- What a 4.9 kg table lamp stands on. It protects polished tabletops and must not be seen.
- Datum: the lamp's axis at the lower end of its column.
- The column is a tube, 101.6 mm outside and 98.6 mm bore, its outer edge rounded by 0.5 mm.
- Inside it, flush with its end, is a flat steel weight 97.5 mm across with a 1 mm chamfer. It sits 0.55 mm off centre, to the rear.
- The lamp is top-heavy, with its centre of mass about 187 mm up and 1 mm off the axis. It must stay upright on a 12° slope, so the full width of the foot is worth keeping.
- 150 a year; dry rooms, now and then pushed along the table.

Only soft material may touch the table, so this is a plain disc cut from 1 mm felt sheet and glued to the weight. No tool is needed.

The diameter is the one real choice. At 100 mm the felt reaches 0.7 mm under the tube's end all round, so the tube rests on felt and its metal edge stays off the table. The disc also stays 0.8 mm inside the column's outer face, where it can't be seen from above.

It gives a support radius of 50 mm. Less the 1 mm offset, the lamp tips at about atan(49/188) = 14.6°. The load is light: 48 N over 7,850 mm² is 0.006 MPa, so thin felt is enough.

CAD program (OpenSCAD, mm):

```openscad
// Pad. Z = 0 is its underside, on the table; the column's lower end, the datum, is at z = 1.

$fn = 256;

pad_d = 100;
pad_t = 1;

cylinder(d = pad_d, h = pad_t);
```
